We need the main housing of a small sealed servo, 1,500 a year, for outdoor use. It joins a top case and a bottom cover, both 40 x 20 mm, with its rims 18 mm apart. From the centre of the upper rim, x toward the lead, the axes stand at x = 10 (output), -1 (fixed pin) and -9.7 (motor), and carry fine gears. The output's 13 x 4 mm bearing starts 2.4 mm down and takes 365 N. The 2.5 mm pin ends 7.6 mm down. A bare 17 mm stator, shedding 3 W, lies 5.8 to 16.8 mm down, with a 5 x 2 mm bearing above it; a notch 2.2 mm deep in its upper end takes the pin's foot, which keys it. A bearing of 4 mm bore sits 0.6 to 3.1 mm above the rim, over the motor's pinion, which a 15.5 mm wheel on the pin must reach 1 to 2.2 mm down. That bearing carries the second wheel, a bell 13.8 mm across whose underside lies 0.8 mm below the rim. M2 screws enter both ends at (±17.6, ±7.6); 2 mm dowels stand at (-14.6, ±7.7). Two circuit boards hang below the output: the smaller, its upper face 14.3 mm down, on M2 screws at (10, ±5.6), and the larger, together with the motor's end plate, on M2 screws at (-0.6, ±5.6). The output's magnet carrier, 3.7 mm thick, reaches 11.8 mm down toward the smaller board. The lead leaves at x = 20 through a grommet, in a notch shared with the bottom cover, 6 mm wide, 2.6 mm high and centred 17.5 mm down.

The motor's heat and the gear centres decide this housing. It is milled from 6061-T6 and anodised, and the stator is bonded straight into its bore, so heat goes directly into the wall. A 17 mm bore in a 20 mm body leaves 1.5 mm at the sides. The five cooling slots, 0.6 mm deep, therefore stop short of that place.

All gear-side seats open upward and are cut in one clamping, because their spacing sets the tooth play in all but the first mesh. The well floor lies 2.4 mm below the rim. An 8 mm boss rises from it over the motor pinion and carries the bearing of 4 mm bore. A window 1.6 mm high is cut into the boss, so the wheel can slide under and reach the pinion.

A land 0.4 mm high above and a lip 1 mm deep below locate the seals and stop their squeeze. The bay under the output leaves two posts for screwing on the smaller board.

The model, in CadQuery:

```python
"""Middle case."""

import math
import cadquery as cq

LENGTH, WIDTH, CORNER_R = 40, 20, 1
MIDDLE_H = 18
JOINT_GAP = 0.4
LIP_INSET, LIP_H, LIP_R, LIP_PLAY = 0.8, 1, 1.3, 0.03  # a lip below and a land above hold the gaskets and stop the squeeze
LIP_Z = -MIDDLE_H - LIP_H
SCREW_X = 17.6
SCREW_Y = 7.6
SCREW_AT = [(i * SCREW_X, j * SCREW_Y) for i in (1, -1) for j in (1, -1)]
M2 = 2
M2_CORE = 1.6
TOP_SCREW_L, BOTTOM_SCREW_L, BOARD_SCREW_L = 16, 10, 6  # all go in with thread locker
TAP_PAST, DRILL_PAST = 0.8, 1.6  # thread and core hole beyond a screw's tip
DRILL_POINT = 140
OUTPUT_X = 10
WHEEL_3_MODULE, PINION_2_TEETH, WHEEL_3_TEETH = 0.3, 12, 46
OUTPUT_GEAR_MODULE, PINION_3_TEETH, OUTPUT_GEAR_TEETH = 0.5, 10, 34
CENTRE_X = OUTPUT_X - OUTPUT_GEAR_MODULE * (OUTPUT_GEAR_TEETH + PINION_3_TEETH) / 2
MOTOR_X = CENTRE_X - WHEEL_3_MODULE * (WHEEL_3_TEETH + PINION_2_TEETH) / 2
TOP_SEAT_Z = 11.6
STEP_EDGE = 0.3
BELL_ROOM_R = 7.3
SLOTS, SLOT_PITCH, SLOT_W, SLOT_DEPTH, SLOT_R = 5, 3, 1.5, 0.6, 2.2
SLOT_Z = [-MIDDLE_H / 2 + SLOT_PITCH * (k - (SLOTS - 1) / 2) for k in range(SLOTS)]
SLOT_END_X, SLOT_RUNOUT_R = -11, 6
SLOT_TURN_X = SLOT_END_X - math.sqrt(SLOT_RUNOUT_R**2 - (SLOT_RUNOUT_R - SLOT_DEPTH) ** 2)
PANEL_X0, PANEL_X1, PANEL_R = -3.9, 13.3, 2.2
PANEL_H = (SLOTS - 1) * SLOT_PITCH + SLOT_W
DECK_Z, WELL_R = -2.4, 8  # the floor of the well in which the first two wheels run
BOSS_FOOT_D, BOSS_FOOT_Z, BOSS_SHOULDER_D, BOSS_SHORT, WINDOW_H = 8, 0.4, 5, 0.2, 1.6  # gear 1 slides in under the bell's boss
PINION_WAY_D, PINION_WAY_Z, WINDING_ROOM_D, MOTOR_ROOM_Z = 3.3, -0.4, 13, -5
CARRIER_WAY_D, SENSOR_ROOM_Z = 6, -7.7
BAY_X0, BAY_X1, BAY_Y, BAY_R = 1.8, 18.2, 8.2, 2.1  # room for the electronics
SENSOR_ROOMS = [(BAY_X0, BAY_X1, 3.8), (BAY_X0, 7.7, BAY_Y), (12.3, BAY_X1, 7)]  # from, to and half width: they leave two posts for the sensor board
POST_WALL = 2  # from a corner screw's axis to the room inside
BOTTOM_SEAT_Z = -24.6
LIGHT_PRESS = 0.01
SLIP = 0.01
REAM_ROOM, LEAD_IN = 0.6, 0.2
# outside the relief, a seat's shoulder touches the outer ring only
LOWER_BEARING_W, LOWER_BEARING_SEAT, LOWER_BEARING_RELIEF = 4, 13 - LIGHT_PRESS, 11  # 695ZZ, static rating 430 N: 365 N on it when stalled on a 25 mm horn that points the worst way
GEAR_BEARING_W, GEAR_BEARING_JOURNAL = 2.5, 4 - 2 * SLIP  # open 684 (ISO 618/4) in the bell, static rating 225 N: 160 N on it at stall
MOTOR_BEARING_W, MOTOR_BEARING_SEAT = 2, 5 + 2 * SLIP  # 691X, bonded in its seat
LOWER_BEARING_Z = DECK_Z - LOWER_BEARING_W
BELL_BEARING_Z = 0.6
RELIEF_H = 0.3
PIN_D = 2.5
PIN_Z = -7.6
DOWEL_D = 2
DOWEL_Z = -3.1
DOWEL_AT = [(-14.6, j * 7.7) for j in (1, -1)]
STATOR_D = 17
STACK_Z = (-16.8, -5.8)
BOARD_T = 1
HEADER_H = 1.5
SOCKET_H = 3.4
HEADER_GAP = 0.5  # header and socket stop short of each other, so each board lies flat on its own seat
MAIN_BOARD_Z = -21.7
SENSOR_BOARD_Z = MAIN_BOARD_Z + BOARD_T + SOCKET_H + HEADER_GAP + HEADER_H
MAIN_SCREW_AT = [(-0.6, j * 5.6) for j in (1, -1)]
SENSOR_SCREW_AT = [(0, j * 5.6) for j in (1, -1)]
GROMMET_Z = -17.5
NECK_W = 6
NECK_H = 2.6


def cylinder(d, x, z0, z1):
    return cq.Workplane("XY", origin=(x, 0, z0)).circle(d / 2).extrude(z1 - z0)


def turned(points):
    """A solid revolved about Z, from (diameter, height) points."""
    return cq.Workplane("XZ").polyline([(d / 2, z) for d, z in points]).close().revolve(360, (0, 0, 0), (0, 1, 0))


def tapped(mouth, tip):
    """A blind M2 hole for a screw that ends at tip."""
    way = math.copysign(1, tip - mouth)
    thread_end, core_end = tip + way * TAP_PAST, tip + way * DRILL_PAST
    point = core_end + way * M2_CORE / 2 / math.tan(math.radians(DRILL_POINT / 2))
    return turned([(0, mouth), (M2, mouth), (M2, thread_end), (M2_CORE, thread_end), (M2_CORE, core_end), (0, point)])


def lead_in(d, mouth, way, size=LEAD_IN):
    """The cone that eases the mouth of a bore; way is 1 if the bore runs up from there, -1 if down."""
    return turned([(0, mouth), (d + 2 * size, mouth), (d, mouth + way * size), (0, mouth + way * size)])


def reamed(d, mouth, end, edge=LEAD_IN):
    """A blind hole with a lead-in, and room under what is pressed in as far as end."""
    way = math.copysign(1, end - mouth)
    bottom = end + way * REAM_ROOM
    return turned([(0, mouth), (d + 2 * edge, mouth), (d, mouth + way * edge), (d, bottom), (0, bottom)])


def case_block(z0, z1, inset=0, radius=CORNER_R):
    return (
        cq.Workplane("XY", origin=(0, 0, z0))
        .rect(LENGTH - 2 * inset, WIDTH - 2 * inset)
        .extrude(z1 - z0)
        .edges("|Z")
        .fillet(radius)
    )


def room(x0, x1, y, post, radius, z0, z1):
    """A room whose corners are cut off so that they stay post away from the case screws."""
    cut = x1 + y - (SCREW_X + SCREW_Y - post * math.sqrt(2))
    if cut > 0:
        points = [(x0, -y), (x1 - cut, -y), (x1, cut - y), (x1, y - cut), (x1 - cut, y), (x0, y)]
    else:
        points = [(x0, -y), (x1, -y), (x1, y), (x0, y)]
    outline = cq.Sketch().polygon(points + points[:1]).vertices().fillet(radius)
    return cq.Workplane("XY", origin=(0, 0, z0)).placeSketch(outline).extrude(z1 - z0)


def cooling_slot():
    """One cooling slot: round the lead's end into the side panels, and round the motor's end."""
    x, y = LENGTH / 2 - SLOT_DEPTH, WIDTH / 2 - SLOT_DEPTH
    lead_x = PANEL_X1 - PANEL_R
    runout_x, runout_y = SLOT_TURN_X + SLOT_RUNOUT_R, y + SLOT_RUNOUT_R
    return (
        cq.Workplane("XY", origin=(0, 0, -SLOT_W / 2))
        .moveTo(lead_x, y)
        .lineTo(x - SLOT_R, y)
        .tangentArcPoint((x, y - SLOT_R), relative=False)
        .lineTo(x, SLOT_R - y)
        .tangentArcPoint((x - SLOT_R, -y), relative=False)
        .lineTo(lead_x, -y)
        .lineTo(lead_x, -WIDTH)
        .lineTo(LENGTH, -WIDTH)
        .lineTo(LENGTH, WIDTH)
        .lineTo(lead_x, WIDTH)
        .close()
        .moveTo(runout_x, WIDTH)
        .lineTo(runout_x, runout_y)
        .tangentArcPoint((SLOT_TURN_X, y), relative=False)
        .lineTo(SLOT_R - x, y)
        .tangentArcPoint((-x, y - SLOT_R), relative=False)
        .lineTo(-x, SLOT_R - y)
        .tangentArcPoint((SLOT_R - x, -y), relative=False)
        .lineTo(SLOT_TURN_X, -y)
        .tangentArcPoint((runout_x, -runout_y), relative=False)
        .lineTo(runout_x, -WIDTH)
        .lineTo(-LENGTH, -WIDTH)
        .lineTo(-LENGTH, WIDTH)
        .close()
        .extrude(SLOT_W)
    )


def side_panel():
    return (
        cq.Workplane("XY")
        .box(PANEL_X1 - PANEL_X0, 2 * SLOT_DEPTH, PANEL_H)
        .edges("|Y and <X")
        .fillet(PANEL_R)
        .translate(((PANEL_X0 + PANEL_X1) / 2, 0, -MIDDLE_H / 2))
    )


def gear_room(x0, radius):
    """From x0 to the output, with a bulge for the bell wheel."""
    return (
        cq.Workplane("XY", origin=((x0 + OUTPUT_X) / 2, 0, DECK_Z))
        .slot2D(OUTPUT_X - x0 + 2 * radius, 2 * radius)
        .extrude(JOINT_GAP - DECK_Z)
        .union(cylinder(2 * BELL_ROOM_R, MOTOR_X, DECK_Z, JOINT_GAP))
    )


def bell_boss():
    """Carries the bell's bearing over the motor pinion."""
    top, d = BELL_BEARING_Z + GEAR_BEARING_W - BOSS_SHORT, GEAR_BEARING_JOURNAL
    return turned([(0, DECK_Z), (BOSS_FOOT_D, DECK_Z), (BOSS_FOOT_D, BOSS_FOOT_Z), (BOSS_SHOULDER_D, BOSS_FOOT_Z), (BOSS_SHOULDER_D, BELL_BEARING_Z),
                   (d, BELL_BEARING_Z), (d, top - STEP_EDGE), (d - 2 * STEP_EDGE, top), (0, top)])


def lip_and_land():
    return case_block(LIP_Z, JOINT_GAP, LIP_INSET + LIP_PLAY, LIP_R).faces("<Z").edges().chamfer(LEAD_IN)


sensor_ledge = SENSOR_BOARD_Z + BOARD_T
case = case_block(-MIDDLE_H, 0)
for z in SLOT_Z:
    case = case.cut(cooling_slot().translate((0, 0, z)))
for side in (1, -1):
    case = case.cut(side_panel().translate((0, side * WIDTH / 2, 0)))

# lip and land, the well with its boss, and the window for gear 1
case = (
    case.union(lip_and_land())
    .cut(gear_room(CENTRE_X, WELL_R))
    .union(bell_boss().translate((MOTOR_X, 0, 0)))
    .cut(cylinder(2 * WELL_R, CENTRE_X, DECK_Z, DECK_Z + WINDOW_H))
)

# seats of the lower bearing, the pin and the dowels
for d, z in ((LOWER_BEARING_SEAT, LOWER_BEARING_Z), (LOWER_BEARING_RELIEF, LOWER_BEARING_Z - RELIEF_H), (CARRIER_WAY_D, SENSOR_ROOM_Z)):
    case = case.cut(cylinder(d, OUTPUT_X, z, DECK_Z))
case = case.cut(lead_in(LOWER_BEARING_SEAT, DECK_Z, -1, STEP_EDGE).translate((OUTPUT_X, 0, 0)))
case = case.cut(reamed(PIN_D - LIGHT_PRESS, DECK_Z, PIN_Z, LEAD_IN / 2).translate((CENTRE_X, 0, 0)))
for x, y in DOWEL_AT:
    case = case.cut(reamed(DOWEL_D, JOINT_GAP, DOWEL_Z).translate((x, y, 0)))

# motor bore and the bay for the electronics
for d, z in ((STATOR_D, STACK_Z[1]), (WINDING_ROOM_D, MOTOR_ROOM_Z), (MOTOR_BEARING_SEAT, MOTOR_ROOM_Z + MOTOR_BEARING_W), (PINION_WAY_D, PINION_WAY_Z)):
    case = case.cut(cylinder(d, MOTOR_X, LIP_Z, z))
case = case.cut(lead_in(STATOR_D, LIP_Z, 1).translate((MOTOR_X, 0, 0)))
case = case.cut(lead_in(MOTOR_BEARING_SEAT, MOTOR_ROOM_Z, 1).translate((MOTOR_X, 0, 0)))
case = case.cut(room(BAY_X0, BAY_X1, BAY_Y, POST_WALL, BAY_R, LIP_Z, sensor_ledge))
for x0, x1, y in SENSOR_ROOMS:
    case = case.cut(room(x0, x1, y, POST_WALL, BAY_R, sensor_ledge, SENSOR_ROOM_Z))
cable_notch = (
    cq.Workplane("XY", origin=(LENGTH / 2, 0, LIP_Z))
    .rect(2 * (LENGTH / 2 - BAY_X1 + 1), NECK_W)
    .extrude(GROMMET_Z + NECK_H / 2 - LIP_Z)
)
case = case.cut(cable_notch)
for x, y in SCREW_AT:
    case = case.cut(tapped(JOINT_GAP, TOP_SEAT_Z - TOP_SCREW_L).translate((x, y, 0)))
    case = case.cut(tapped(LIP_Z, BOTTOM_SEAT_Z + BOTTOM_SCREW_L).translate((x, y, 0)))
for x, y in MAIN_SCREW_AT:
    case = case.cut(tapped(LIP_Z, MAIN_BOARD_Z + BOARD_SCREW_L).translate((x, y, 0)))
for x, y in SENSOR_SCREW_AT:
    case = case.cut(tapped(sensor_ledge, SENSOR_BOARD_Z + BOARD_SCREW_L).translate((OUTPUT_X + x, y, 0)))

result = case
```
